- A robot's laser scanner looks out through a slot in the covers. This part closes the view into the machine right behind the scanner.
- Datum: the scanner's axis, on the top face of the deck it stands in.
- The scanner is 50 square where it passes the deck.
- The slot's upper edge lies 27 above the deck.
- Two longer screens carry on to the sides. Their near ends stand 47 left and right of the axis, 49 behind it.
- The deck is 5 mm aluminium, and may be drilled or tapped behind the scanner.
- No load but a cleaning cloth.
- 200 a year.

A bent strip does all of this, so the screen is an L of 1.5 mm 5052 sheet, laser-cut and folded once.

The upright is 30 mm high, 3 above the slot's upper edge. It is 100 mm long, so seen from the front it overlaps the side screens by 3 mm at each end. Its face stands 29 mm behind the scanner's axis, which leaves 4 mm to the housing.

The foot points backward, away from the scanner, where a screwdriver reaches it from above. It is 18 mm deep and has two 4.5 mm holes, 72 apart, for M4 screws into the deck. Two screws that far apart keep the strip from turning towards the scanner. The 3 mm outside bend suits 5052, which folds without cracking. Tumbling takes off the sharp edges, and the part is anodised.

CAD program (CadQuery, mm):

```python
"""Lidar screen.

The origin lies on the deck's top face, 29 behind the scanner's axis, at the middle of the upright's front face. +y points backward, away from the scanner.
"""

import cadquery as cq

SCREEN_H = 30
SCREEN_FOOT = 18
SCREEN_L = 100
CLEAR = {3: 3.4, 4: 4.5, 5: 5.5, 6: 6.6, 8: 9}
SIDES = (1, -1)


def pair(x, y=0):
    return [(s * x, y) for s in SIDES]


def screen_feet(length):
    return pair(length / 2 - 14, SCREEN_FOOT - 6.5)


length = SCREEN_L
t = 1.5
bend = 3  # outer radius

part = (
    cq.Workplane("YZ")
    .moveTo(0, SCREEN_H)
    .lineTo(0, bend)
    .tangentArcPoint((bend, 0), relative=False)
    .lineTo(SCREEN_FOOT, 0)
    .lineTo(SCREEN_FOOT, t)
    .lineTo(bend, t)
    .tangentArcPoint((t, bend), relative=False)
    .lineTo(t, SCREEN_H)
    .close()
    .extrude(length / 2, both=True)
)

holes = cq.Workplane("XY").pushPoints(screen_feet(length)).circle(CLEAR[4] / 2).extrude(t)

result = part.cut(holes)
```
